- Job: top of a small humanoid robot's torso; it holds two shoulder servos and carries the head.
- Datum: midway between the hip axes; x right, y front, z up, in mm.
- Shoulder servos: axes along x at y −2, z 119; output faces at x ±55, each with a 12 mm collar; case edges rounded 1.6. M2.5 threads in that face at y −2 ±5, z 97, and in the upper end (z 129) at x ±19, y −2 ±5.
- Head: a 20 mm servo horn rests on z 130.5 at x 0, y 18; collar 7.9, four M2 threads on a 14 mm circle.
- Back plate's front face at y −17 and chest plate's rear face at y 33; M3 holes in both at x ±28, z 120.5.
- Rear cover slides over the sides, 113.5 apart inside; M3 holes at y −41, z 84 and 120.
- Load: 1.47 N m from each shoulder.
- Dry rooms; 200 a year.

Everything here hangs on flat faces at right angles, so I fold one piece from 1.5 mm aluminium 5052: a deck, two side walls and two flanges. At 200 a year it needs no tool of its own.

Each shoulder servo meets a wall and the deck's underside, and is screwed to both. The 12.5 mm hole in the wall clears its collar. A stalled arm puts 1.47 / 0.022 = 67 N on the two wall screws, which is little for this sheet.

Below the deck the walls run back to y −47.5, so that they reach the cover's screws. Over the walls they measure 113, which leaves the cover 0.25 mm a side. The flanges are 88 wide and reach 15 below the top, enough for the plates' screws. Sheet of 1.5 mm would give an M3 screw only three threads, so the eight screw points there and in the walls are 4.2 mm holes for clinch nuts.

The model, in CadQuery:

```python
"""Chest frame. Deck with the neck's horn pattern, two shoulder walls, and a flange for the back plate and for the chest plate."""

import math

import cadquery as cq

T = 1.5
M2_CLEAR = 2.4
M25_CLEAR = 2.9
CLINCH_HOLE = 4.2
SERVO_NEAR = 10
SERVO_H = 40
COLLAR_HOLE = 12.5
LUG_X = 22
LUG_Y = 5
LUG_IN = 4
HORN_PCD = 14
HORN_CLEAR = 8
LEG_FORK_H = 30
CHEST_X, CHEST_LOW, CHEST_TOP, CHEST_WING = 56.5, 69.5, 130.5, -47.5
CORE_REAR, CORE_FRONT, CORE_X, CORE_FLANGE = -17, 33, 44, 15
CORE_SCREW_X = 28
CORE_SCREW_Z = (LEG_FORK_H + 10, CHEST_TOP - 10)
SHOULDER_Y, SHOULDER_Z, NECK_Y = -2, CHEST_TOP - T - SERVO_NEAR, 18
COVER_SCREW_Y, COVER_SCREW_Z = -41, (84, 120)
X, Y, Z = cq.Vector(1, 0, 0), cq.Vector(0, 1, 0), cq.Vector(0, 0, 1)
HORN_HOLES = [(HORN_PCD / 2 * a, HORN_PCD / 2 * b) for a, b in ((1, 0), (0, 1), (-1, 0), (0, -1))]
LUG_Z = (-LUG_IN, LUG_IN - SERVO_H)
CORE_SCREWS = [(a * CORE_SCREW_X, z) for z in CORE_SCREW_Z for a in (1, -1)]


def at_x(x):
    """Workplane with coordinates (y, z)."""
    return cq.Workplane("YZ", origin=(x, 0, 0))


def at_y(y):
    """Workplane with coordinates (x, z)."""
    return cq.Workplane("XZ", origin=(0, y, 0))


def at_z(z):
    return cq.Workplane("XY", origin=(0, 0, z))


def bend(corner, leg_a, leg_b, length, t=T):
    """A right-angled bend. corner is the middle of the line where the inner faces would meet, and the legs leave it."""
    outer, inside = t - 2 * t * math.sqrt(0.5), t - t * math.sqrt(0.5)
    return (
        cq.Workplane(cq.Plane(origin=corner, xDir=leg_a, normal=leg_a.cross(leg_b)))
        .moveTo(-t, t)
        .threePointArc((outer, outer), (t, -t))
        .lineTo(t, 0)
        .threePointArc((inside, inside), (0, t))
        .close()
        .extrude(length / 2, both=True)
    )


inner, deck = CHEST_X - T, CHEST_TOP - T
rear, front = CORE_REAR + 2 * T, CORE_FRONT - 2 * T
wing = deck - 2 * T

part = (
    at_z(deck)
    .moveTo(0, (rear + front) / 2)
    .rect(2 * (inner - T), front - rear)
    .pushPoints([(0, NECK_Y)])
    .circle(HORN_CLEAR / 2)
    .pushPoints([(a, NECK_Y + b) for a, b in HORN_HOLES])
    .circle(M2_CLEAR / 2)
    .pushPoints([(s * (inner + LUG_Z[1]), SHOULDER_Y + e * LUG_Y) for s in (1, -1) for e in (1, -1)])
    .circle(M25_CLEAR / 2)
    .extrude(T)
)

for s in (1, -1):
    wall = (
        at_x(s * inner)
        .polyline([
            (rear, deck - T), (rear, wing), (CHEST_WING, wing), (CHEST_WING, CHEST_LOW),
            (CORE_FRONT, CHEST_LOW), (CORE_FRONT, wing), (front, wing), (front, deck - T),
        ])
        .close()
        .pushPoints([(SHOULDER_Y, SHOULDER_Z)])
        .circle(COLLAR_HOLE / 2)
        .pushPoints([(SHOULDER_Y + e * LUG_Y, SHOULDER_Z - LUG_X) for e in (1, -1)])
        .circle(M25_CLEAR / 2)
        .pushPoints([(COVER_SCREW_Y, z) for z in COVER_SCREW_Z])
        .circle(CLINCH_HOLE / 2)
        .extrude(s * T)
        .edges("|X and (<Y or <Z)")
        .fillet(2)
    )
    part = part.union(bend((s * inner, (rear + front) / 2, deck), X * -s, -Z, front - rear)).union(wall)

for y, e in ((CORE_REAR + T, -1), (CORE_FRONT - T, 1)):
    flange = (
        at_y(y)
        .moveTo(0, (CHEST_TOP - CORE_FLANGE + deck - T) / 2)
        .rect(2 * CORE_X, deck - T - (CHEST_TOP - CORE_FLANGE))
        .pushPoints(CORE_SCREWS[2:])
        .circle(CLINCH_HOLE / 2)
        .extrude(-e * T)
        .edges("|Y and <Z")
        .fillet(2)
    )
    part = part.union(bend((0, y, deck), Y * -e, -Z, 2 * CORE_X)).union(flange)

result = part
```
